Top surface of a mobile robot's base, behind its arm. Students bolt their own modules to it. Origin at the middle of the base, x forward.

- It rests on two rails along x at y = ±137 mm, each 20 mm wide with slots for M5 nuts.
- It covers the base from x = -222.5 mm to the front plates, which begin at x = 81 mm. Side covers over the wheels stand at y = ±147 mm.
- Between the wheels it also covers two bulged side panels. They reach y = ±191 mm within x = ±43 mm and slope back to ±150 mm at x = ±75 mm. Each has M4 threads at x = ±38, y = 183.5 mm.
- Modules: four 3 mm holes on a 41 mm square, and four 4 mm holes on a 74 mm square. Their cables go down into the base.
- Under it lies the lithium battery, from x = -196 to -56 mm and within y = ±107 mm. Its top is 12 mm below the sheet, and its two straps come within 6 mm. Further forward the power board lies open on the floor, from x = 5 to 105 mm and y = -115 to 35 mm.
- A 2 kg load set down anywhere must not make it sag visibly.
- Number needed: 100 a year.

A flat sheet can do everything asked here, so I cut it by laser from steel DC01, break its edges by 0.25 mm for the sake of hands and cables, and powder-coat it. The free span between the rails is 254 mm. At 2 mm thickness, 20 N in the middle bends it by about 0.2 mm, taking it as a beam 300 mm wide. At the free front edge, taken as 100 mm wide, it is 0.5 mm. It needs no ribs or folds.

The outline is 293 mm wide along the wheels and widens to 382 mm over the bulges, with rounded corners. It stops at x = 80.5 mm, half a millimetre short of the front plates. Along the wheels it leaves the same gap on each side: the side covers stand 294 mm apart and the coat adds some 0.15 mm to the sheet, so a sheet cut to 294 mm would not go in between them.

Four 5.5 mm holes lie over the rails and four 4.5 mm holes over the side panels. The 41 mm square is centred at x = -25 mm, y = -82 mm and the 74 mm square at x = -8 mm, y = 0. A 14 mm cable hole lies behind them at x = -103 mm, within reach of both. The holes of both squares keep 9 mm in front of the battery. Over it, a screw from above that reaches more than 12 mm below the sheet would run into the cells. The nuts of the modules go on from below, with the deck off. They must be lock nuts, since the larger square reaches over the power board and a loose nut could short it. The front edge is straight, and its gap to the front plates is too narrow for a screw. A notch in its middle, 14 mm deep with that gap, would leave an opening over the live power board, and a dropped screw could fall through and short it. The edges are broken after cutting, so the model below shows them sharp.

CAD program (build123d, mm):

```python
"""Deck."""

from build123d import *

CLEAR = {2.5: 2.9, 3: 3.4, 4: 4.5, 5: 5.5}  # clearance holes
BASE_LENGTH = 445
FRAME_Y = 147  # outer face of the frame
PROFILE = 20
SHEET = 2
WALL_T = 3
SEAM = 0.5  # between neighbouring panels
END_X = BASE_LENGTH / 2
RAIL_Y = FRAME_Y - PROFILE / 2
SIDE_Y = FRAME_Y + WALL_T
BULGE_X, BULGE_ROOT, BULGE_NOSE, BULGE_Y, BULGE_R = 80.5, 75, 43, 191, 12
BULGE_SCREW = (38, 183.5)
DECK_SCREWS = (-177, 40)
DECK_CABLE_HOLE = (-103, 14)
DECK_PATTERNS = [(-25, -82, 41, 3), (-8, 0, 74, 4)]  # accessory holes, in front of the battery: middle x and y, square, diameter


def corners(width, height, at=(0, 0)):
    return [(at[0] + i * width / 2, at[1] + j * height / 2) for i in (-1, 1) for j in (-1, 1)]


def laser_cut(outline, thickness):
    with BuildPart() as part:
        extrude(outline, thickness, dir=(0, 0, 1))
    return part.part


def plan(inset=0):
    """The body seen from above, over its side walls and bulges."""
    quarter = [(END_X, SIDE_Y), (BULGE_ROOT, SIDE_Y), (BULGE_NOSE, BULGE_Y)]
    half = quarter + [(-x, y) for x, y in quarter[::-1]]
    with BuildSketch() as outline:
        Polygon(*half, *[(-x, -y) for x, y in half], align=None)
        fillet(outline.vertices().filter_by_position(Axis.X, -BULGE_NOSE, BULGE_NOSE), BULGE_R)
        fillet([v for v in outline.vertices() if abs(abs(v.X) - BULGE_ROOT) < 0.01], BULGE_R / 2)
        if inset:
            offset(amount=-inset)
    return outline.sketch


BULGE_POINTS = corners(2 * BULGE_SCREW[0], 2 * BULGE_SCREW[1])
DECK_POINTS = [(x, side * RAIL_Y) for side in (-1, 1) for x in DECK_SCREWS]


def round_holes(points, d):
    with BuildSketch() as sketch:
        with Locations(points):
            Circle(d / 2)
    return sketch.sketch


with BuildSketch() as outline:
    add(plan())
    Rectangle(2 * BULGE_X, 2 * BULGE_Y, mode=Mode.INTERSECT)
    Rectangle(END_X, 2 * (FRAME_Y - SEAM), align=(Align.MAX, Align.CENTER))  # between the side covers
    for points, d in ((DECK_POINTS, CLEAR[5]), (BULGE_POINTS, CLEAR[4]), ([(DECK_CABLE_HOLE[0], 0)], DECK_CABLE_HOLE[1]), *((corners(s, s, (x, y)), d) for x, y, s, d in DECK_PATTERNS)):
        add(round_holes(points, d), mode=Mode.SUBTRACT)

result = laser_cut(outline.sketch, SHEET)  # its edges are broken by 0.25 before it is coated
```
